This cover closes the space inside a pool robot's track and keeps hands and leaves off the wheels. It is the widest point of the robot, so it scrapes along pool walls.

Measure along the line from the large axle to the small one, 339.3 mm away, and inward from the cover's outer face. The track's inner face runs at radii of 63 and 33 mm round the two axles, and its edge lies 5 mm in. The large wheel turns from 7.4 mm inward, and its end play lets it drift 0.4 mm outward from there. Within 54 mm of its axle it is hollow, down to a fixed disc, 46 mm wide and 17.5 mm in.

The chassis offers four round sockets, 9.3 mm wide at their mouths, 3.7 mm in: at 88, ±28 and at 262, ±18. Its 2.8 mm wall lies 59 mm in, with slots 14 mm wide from 87.4 to 91.2 and from 236.8 to 240.6.

It must go on without tools. Sun, sand, chlorine. We need 80,000 a year; the same piece should fit both sides.

The same cover has to serve left and right, so everything is symmetrical about the axle line. I mould it in ASA, which keeps its colour in the sun.

The outline has end radii of 61 and 31 mm, 2 mm inside the track. A rim 5.5 mm deep reaches 0.5 mm past the track's edge but stops 1.9 mm short of the wheel. The field inside the border is sunk by 1.2 mm, so the border meets the pool wall first. The field is 2.5 mm thick.

Without a stop, the large end would be too limp. It reaches about 140 mm beyond the front posts, and with a plain back and a rim 6.5 mm deep its second moment of area would be about 320 mm⁴. In ASA of 2200 MPa, a push of 1 N would bend its edge in by at least 140³ / (3 × 2200 × 320) = 1.3 mm. Such a rim would stand only 0.9 mm from the wheel, so a scrape along the pool wall would press it onto the turning wheel. A ring therefore stands round the large axle, 40 mm wide and reaching 17.2 mm in, 0.3 mm short of the fixed disc. Eight ribs, 1.5 mm thick and 10 mm deep, run from it out to a radius of 52 mm. The ring lands when the edge has given about 0.5 mm. With the wheel drifted out by its 0.4 mm, that would be the whole gap to a 6.5 mm rim, which is why the rim is only 5.5 mm deep: 7.4 − 0.4 − 5.5 − 0.5 = 1 mm is left to the wheel when the ring lands.

Four hollow posts, 8.7 mm at the tip, enter the sockets with about 0.2 mm of play all round. They take the sideways scrapes, so the clips only have to hold the cover on.

The two clips are long, because the wall is 59 mm away. Each hooks about 0.7 mm behind its slot's edge, and over that length the bending strain is about 0.1%. Their backs are square, which holds well but means the tips must be pushed aside from inside to release them. Small side cores form the hooks.

CAD program (build123d, mm):

```python
"""Side cover. Its outer face lies on z = 0."""

import math
from build123d import *

LARGE_R, SMALL_R, WHEELBASE = 70, 40, 338  # radii over the tread lugs
LARGE_AXLE, SMALL_AXLE = (0, LARGE_R), (WHEELBASE, SMALL_R)
AXLE_SPAN = math.dist(LARGE_AXLE, SMALL_AXLE)
WEDGE = math.degrees(math.atan2(LARGE_R - SMALL_R, WHEELBASE))  # half the angle between the track's runs
FLANK = 152  # the chassis' side faces, from the robot's middle
COVER_Y, COVER_INSET, COVER_BORDER = 210, 9, 8
COVER_POSTS, COVER_CLIPS = [(88, -28), (88, 28), (262, -18), (262, 18)], (88, 240)  # along and across the cover
FLOOR_Z = 14
TUB_TOP = 195
TUB_HALF = (150.2, 152.4)
TUB_FRONT = (-12, -14.5)
TUB_REAR = (300, 329)


def polar(radius, angle, about=(0, 0)):
    return about[0] + radius * math.cos(math.radians(angle)), about[1] + radius * math.sin(math.radians(angle))


SIDES = (-1, 1)
NEAR = Plane.XZ  # sketches in x and z; heights count toward -y


def counter_clockwise(points):
    return points if sum(a[0] * b[1] - a[1] * b[0] for a, b in zip(points, [*points[1:], points[0]])) > 0 else points[::-1]


def outline(points, radius=0):
    """A closed polygon as a face, with its corners rounded."""
    face = Face(Wire.make_polygon([(*p, 0) for p in counter_clockwise(points)]))
    return face.fillet_2d(radius, face.vertices()) if radius else face


def oblong(x0, x1, y0, y1, radius=0):
    return outline([(x0, y0), (x1, y0), (x1, y1), (x0, y1)], radius)


def circle(d, at=(0, 0)):
    return Face(Wire.make_circle(d / 2, Plane((*at[:2], 0))))


def beside(line, by, closed=False):
    """The polyline that runs at a distance to the left of another."""
    ways = [(Vector(*b) - Vector(*a)).normalized() for a, b in zip(line, [*line[1:], line[0]] if closed else line[1:])]
    pairs = zip([ways[-1], *ways], ways) if closed else zip([ways[0], *ways], [*ways, ways[-1]])
    steps = [Vector(-a.Y - b.Y, a.X + b.X) * (by / (1 + a.dot(b))) for a, b in pairs]
    return [(p[0] + s.X, p[1] + s.Y) for p, s in zip(line, steps)]


def inset(points, by):
    """A counter-clockwise polygon, smaller all round."""
    return beside(points, by, closed=True)


def prism(sketch, z0, z1, draft=1.0, on=Plane.XY):
    """The sketch drawn from height z0 to z1, narrowing on its way by the draft."""
    way = Vector(0, 0, abs(z1 - z0))
    edges = sketch.outer_wire().order_edges()
    if draft and all(edge.geom_type == GeomType.LINE for edge in edges):
        corners = counter_clockwise([tuple(edge @ 0)[:2] for edge in edges])
        solid = between(outline(corners), 0, outline(inset(corners, way.Z * math.tan(math.radians(draft)))), way.Z)
    else:
        solid = Solid.extrude_taper(sketch, way, draft) if draft else Solid.extrude(sketch, way)
    return (solid.mirror(Plane.XY) if z1 < z0 else solid).moved(on.location * Location((0, 0, z0)))


def across(sketch, y0=-250, y1=250):
    """A sketch in x and z, drawn straight along y."""
    return prism(sketch, -y1, -y0, 0, NEAR)


def between(first, z0, second, z1, on=Plane.XY):
    return Solid.make_loft([(on.offset(z) * sketch).outer_wire() for sketch, z in ((first, z0), (second, z1))], ruled=True)


def slab(x0, x1, y0, y1, z0, z1):
    return prism(oblong(x0, x1, y0, y1), z0, z1, 0)


def listed(things):
    return things if isinstance(things, list) else [things]


def pocket(sketches, z0, z1, draft=1.0, on=Plane.XY):
    cut([prism(sketch, z0, z1, draft, on) for sketch in listed(sketches)])


def cut(solids):
    add(solids, mode=Mode.SUBTRACT)


def post(d, at, z0, z1, draft=1.0, on=Plane.XY):
    """A round post of diameter d at z1 that thickens toward its root at z0."""
    return prism(circle(d + 2 * abs(z1 - z0) * math.tan(math.radians(draft)), at), z0, z1, draft, on)


def outside(solid):
    return Solid.make_box(2000, 2000, 2000, Plane((-1000, -1000, -1000))).cut(solid)


def common(first, *others):
    for other in others:
        first = less(first, outside(other))
    return first


def less(first, *others):
    return Compound(Compound(listed(first.cut(*others))).solids())


def capsule(inside):
    """The outline round both axles, so far inside the lug tips; the large axle at the origin, the small one on +x."""
    large, small, rear = LARGE_R - inside, SMALL_R - inside, (AXLE_SPAN, 0)
    a, b, c, d = polar(large, 90 - WEDGE), polar(large, WEDGE - 90), polar(small, WEDGE - 90, rear), polar(small, 90 - WEDGE, rear)
    return Face(Wire([Edge.make_three_point_arc(a, (-large, 0), b), Edge.make_line(b, c), Edge.make_three_point_arc(c, (AXLE_SPAN + small, 0), d), Edge.make_line(d, a)]))


def tub_size(z):
    return [a + (b - a) * (z - FLOOR_Z) / (TUB_TOP - FLOOR_Z) for a, b in (TUB_HALF, TUB_FRONT, TUB_REAR)]


def on_cover_axis(along, up):
    return polar(up, 90 - WEDGE, polar(along, -WEDGE, LARGE_AXLE))


def clip_wall(way):
    """Where the tub's wall lies under the side cover's face, at its front (-1) or rear (1) clip."""
    return tub_size(on_cover_axis(COVER_CLIPS[way > 0], 0)[1])[0] - COVER_Y


flank = FLANK - COVER_Y
with BuildPart() as part:
    add([between(capsule(COVER_INSET + 0.2), -1.2, capsule(COVER_INSET + by), z) for by, z in ((0, -5.5), (1.2, 0))])
    cut(between(capsule(COVER_INSET + COVER_BORDER), 0, capsule(COVER_INSET + COVER_BORDER + 3), -1.2))
    pocket(capsule(COVER_INSET + 2.2), -5.5, -3.7, 2)
    cut(slab(-20, 20, LARGE_R - COVER_INSET - 0.16, LARGE_R, -7, 0))  # flat for the gate
    add([post(8.7, at, -3.7, -18, 0.5) for at in COVER_POSTS])
    cut([post(5.4, at, -18, -3.7, 0.5) for at in COVER_POSTS])
    add(post(40, (0, 0), -3.7, -17.2, 0.5))  # ring that lands on the fixed disc before the rim meets the wheel
    cut(post(37, (0, 0), -17.2, -3.7, 0.5))
    add([prism(oblong(19, 52, -0.75, 0.75), -3.7, -13.7, 0.5).rotate(Axis.Z, 45 * k) for k in range(8)])  # ribs, inside the hollow wheel
    for along, way in zip(COVER_CLIPS, SIDES):  # clips
        wall = clip_wall(way)
        hook = [(2, -3.7), (1.4, wall + 0.5), (0.4, wall + 0.5), (0.4, wall - 2.95), (1.3, wall - 2.95), (1.3, wall - 4), (-0.3, wall - 8), (-1.2, wall - 8), (-1.8, -3.7)]
        add(common(across(outline([(along + way * u, z) for u, z in hook]), -8, 8), prism(oblong(along - 9, along + 9, -7, 7), -3, flank - 12, 0.6)))

result = part.part
```
